Three wires, 3.4, 3.4 and 2.5 mm thick, run through the hollow motor shaft of a robot joint. That shaft has a 15 mm bore and spins at up to 2,400 rpm. Design the tube that keeps the wires off it. The tube turns slowly with the joint's output and drives an encoder hub at its far end.

Distances from the output end:
- 0 to 11.7 mm: bonded into the output, 12.04 mm bore.
- 107 to 111 mm: ball bearing, 12 mm bore, which centres the tube in the shaft.
- From the circuit board to the end: encoder hub, 12.02 mm bore. Its inner step, with a 10 mm hole, stops on the tube's end at 126.1 mm. One M3 set screw holds it, at 124.1 mm, and the hub must come off again for repairs.

We need 20 a year.

The tube must be thin, straight and smooth, for it has to pass a small bearing and let the wires twist inside. I take 304 stainless tube, which needs no coating that would upset the fits. It is faced and chamfered at both ends, then ground outside.

Ground to 11.98 mm, it slides into the 12 mm bearing and the hub, and leaves 0.03 mm all round for the bond in the output. To the spinning shaft there is a gap of 1.5 mm. The 10 mm bore matches the hub's hole, so the wires meet no step, and leaves a wall of 1 mm.

A set screw raises a burr, and on a round tube that would jam the hub. So a flat, 4 mm long and 0.2 mm deep, is ground where the screw bears. The burr stays below the round surface, and the hub comes off.

The part in CadQuery (millimetres):

```python
"""Liner 32. Turns with the output, keeps the cable off the rotor shaft, and carries the output's hub behind the board.
The output end is at z = 18, and the tube runs down from it to the hub's end at z = -108.1."""

import cadquery as cq

FLANGE_T = 14
DEEP = 26.5
STACK = 30
END = 5.5
HOUSING_FLANGE = 4
REAR_WALL = 9
BRAKE_T = 14
SEAT_T = 6
BOARD_T = 1.6
BEARING_LIP = 1.5
BEARING_W = 7
LINER_D = 12
LINER_BORE = 10
LINER_PLAY = 0.02
OUTPUT_HUB_H = 10
OUTPUT_HUB_MOUTH = 2
OUTPUT_HUB_SET = 6
LINER_FLAT = 0.2

top = HOUSING_FLANGE + FLANGE_T  # front face of the reducer
rear = HOUSING_FLANGE - DEEP  # its rear face
front = rear - BEARING_LIP - BEARING_W  # the shoulder under the front bearing
seat = front - 1 - STACK  # the shoulder under the stator
floor = seat - END - 2
back = floor - REAR_WALL
board = back - BRAKE_T - SEAT_T


def sleeve(d, bore, z0, z1, lead):
    """The profile of a plain ring, with a lead-in on its edges."""
    return [
        (d / 2 - lead, z0),
        (d / 2, z0 + lead),
        (d / 2, z1 - lead),
        (d / 2 - lead, z1),
        (bore / 2 + lead, z1),
        (bore / 2, z1 - lead),
        (bore / 2, z0 + lead),
        (bore / 2 + lead, z0),
    ]


def over_board(height):
    return board - BOARD_T - height


LINER_END = OUTPUT_HUB_H - OUTPUT_HUB_MOUTH  # over the board's top
LINER_FLAT_X = (LINER_D - LINER_PLAY) / 2 - LINER_FLAT

z_end = over_board(LINER_END)
z_flat = over_board(2 * OUTPUT_HUB_SET - LINER_END)
flat = (
    cq.Workplane("XY")
    .box(LINER_D - LINER_FLAT_X, LINER_D, abs(z_flat - z_end), centered=(False, True, False))
    .translate((LINER_FLAT_X, 0, min(z_end, z_flat)))
)

liner = (
    cq.Workplane("XZ")
    .polyline(sleeve(LINER_D - LINER_PLAY, LINER_BORE, z_end, top, 0.2))
    .close()
    .revolve(360, (0, 0, 0), (0, 1, 0))
    .cut(flat)
)

result = liner
```
